Design the anchor that holds the lower eye of a hydraulic damper on a robot's 4 mm base plate. Taking the centre of its foot as datum, the plate offers two M6 x 25 screws from below, 12 mm before and behind. The damper's pin lies across the robot, 10 mm above the plate: a shoulder screw with an 8 x 16 mm shoulder and an 11 mm long M6 thread. The damper's eye, 16 mm across and 15.5 mm wide, sits beside the anchor behind a 1.6 mm washer. Up to 800 N pulls or pushes fore and aft along the damper, which rises 27° from the plate. Two go into each indoor robot, 4,000 a year.

Everything here is a matter of threads in a small solid, so I saw a 20 x 40 x 30 mm block from 6061-T6 bar and drill and tap it from two sides. No profile needs milling.

The pin's M6 thread crosses the block midway between the foot screws and leaves 6 mm of metal to each of their threads. The washer takes 1.6 mm of its 11 mm run, and the 20 mm width holds the other 9.4 mm. Height comes from the foot: the M6 x 25 screws reach 21 mm into the block, and the 23 mm threads with their drill points still end below the top.

The damper sits to one side, its middle 19.6 mm from the screw line. Its lift is 800 × sin 27° = 363 N. About the far edge of the foot, 10 mm beyond the screws, that asks 363 × 29.6 / 10 = 1,070 N, or about 540 N for each screw. The rest of the force, 800 × cos 27° = 713 N, slides the foot along the plate and also twists it. Each screw's share is 713 / 2 = 357 N along the robot and 713 × 19.6 / 24 = 582 N across it, together 683 N. At a friction of 0.15 that takes 683 / 0.15 = 4,550 N of clamp, and with the lift about 5,100 N for each screw. The 713 N also acts 10 mm above the plate and tips the block fore and aft, which asks 713 × 10 / 24 = 297 N more of one screw, about 5,400 N in all. An M6 screw of class 8.8, tightened to 10 N m, clamps with about 8,000 N, so the foot holds.

CAD program (CadQuery, mm):

```python
"""Damper block."""

import math
import cadquery as cq

SIDES = (-1, 1)
PITCH = {3: 0.5, 4: 0.7, 5: 0.8, 6: 1, 10: 1.5}  # ISO 261 coarse threads
TAP_RUNOUT = 2
DRILL_POINT = 118
BASE_PLATE_Z = 85
PLATE_T = 4
BASE_TOP = BASE_PLATE_Z + PLATE_T
BLOCK_W = 20
BLOCK_L = 40
BLOCK_SCREW_Y = 12
BLOCK_THREAD = 23
DAMPER_FOOT = (148, 99)
DAMPER_BLOCK_H = 30


def tan(degrees):
    return math.tan(math.radians(degrees))


def tapped(d, depth):
    """A blind hole up from the origin that ends in the drill's point."""
    core = (d - PITCH[d]) / 2
    drilled = depth + TAP_RUNOUT
    return (
        cq.Workplane("XZ")
        .polyline([
            (0, 0),
            (d / 2, 0),
            (d / 2, depth),
            (core, depth),
            (core, drilled),
            (0, drilled + core / tan(DRILL_POINT / 2)),
        ])
        .close()
        .revolve(360, (0, 0, 0), (0, 1, 0))
    )


def standing_block(height):
    """About the middle of its foot, which two screws hold on the base plate."""
    block = cq.Workplane("XY").box(BLOCK_W, BLOCK_L, height, centered=(True, True, False))
    for side in SIDES:
        block = block.cut(tapped(6, BLOCK_THREAD).translate((0, side * BLOCK_SCREW_Y, 0)))
    return block


anchor = (
    standing_block(DAMPER_BLOCK_H)
    .faces(">X")
    .workplane(origin=(0, 0, DAMPER_FOOT[1] - BASE_TOP))
    .hole(6)
)

result = anchor
```
